Design the control knob for a display's contrast, set now and then by feel at the back of a bench instrument.

It goes on a potentiometer with a plain round 6 mm shaft. Heights from the panel's outer face: the shaft ends at 13 mm; a fixing nut, 10 mm across flats, stands 2 mm high; the threaded bush, 7 mm in diameter, ends at 3.5 mm. The potentiometer turns about 270 degrees between its own stops and holds its position by friction.

The knob must not rub on the panel or the nut, must not slip on the shaft at the stops, and should show its position. Light finger torque only, indoors, wiped with alcohol. Quantity is 100 a year, so a mould is out of the question.

With no mould allowed, I turn the knob from black acetal rod, which cuts cleanly and stands alcohol, then mill the flutes.

It is 16 mm in diameter and 15 mm long, and sits 1 mm off the panel. A recess 12.5 mm wide and 3 mm deep swallows the nut, which is 11.5 mm over its corners, and clears the end of the bush by 0.5 mm. Above it a 6.1 mm bore, 12.5 mm deep from the back face, takes the shaft for 9 mm and leaves a 2.5 mm closed front.

An M2.5 set screw, 5.5 mm from the back face, bites on the plain shaft so the knob cannot slip at the stops. The wall there is 4.95 mm, so a 5 mm screw ends flush.

Thirty-two shallow flutes on the front 7 mm give grip, and a 2 mm dot off centre marks the position.

The model, in FreeCAD:

```python
"""Knob. z = 0 is its back face, 1 mm off the panel's outer face; +z points away from the panel."""

import math

import FreeCAD as App
import Part
from FreeCAD import Vector

KNOB_D = 16
KNOB_H = 15
KNOB_BORE = (6.1, 12.5)
KNOB_RECESS = (12.5, 3)
FLUTES, FLUTE_D, FLUTE_R, FLUTE_L = 32, 1.5, 8.4, 7
SET_D = 2.5
SET_Z = 5.5
DOT_AT, DOT_D, DOT_DEPTH = (4, 2), 2, 0.3


def rod(d, z0, z1, at=(0, 0)):
    return Part.makeCylinder(d / 2, z1 - z0, Vector(at[0], at[1], z0))


p = rod(KNOB_D, 0, KNOB_H)
for d, depth in (KNOB_BORE, KNOB_RECESS):
    p = p.cut(rod(d, 0, depth))

flutes = []
for i in range(FLUTES):
    a = 2 * math.pi * i / FLUTES
    at = (FLUTE_R * math.cos(a), FLUTE_R * math.sin(a))
    flutes.append(rod(FLUTE_D, KNOB_H - FLUTE_L, KNOB_H, at))
p = p.cut(flutes)

p = p.cut(rod(DOT_D, KNOB_H - DOT_DEPTH, KNOB_H, DOT_AT))
p = p.cut(Part.makeCylinder(SET_D / 2, KNOB_D, Vector(0, 0, SET_Z), Vector(0, -1, 0)))

result = p.removeSplitter()
Part.show(result)
```
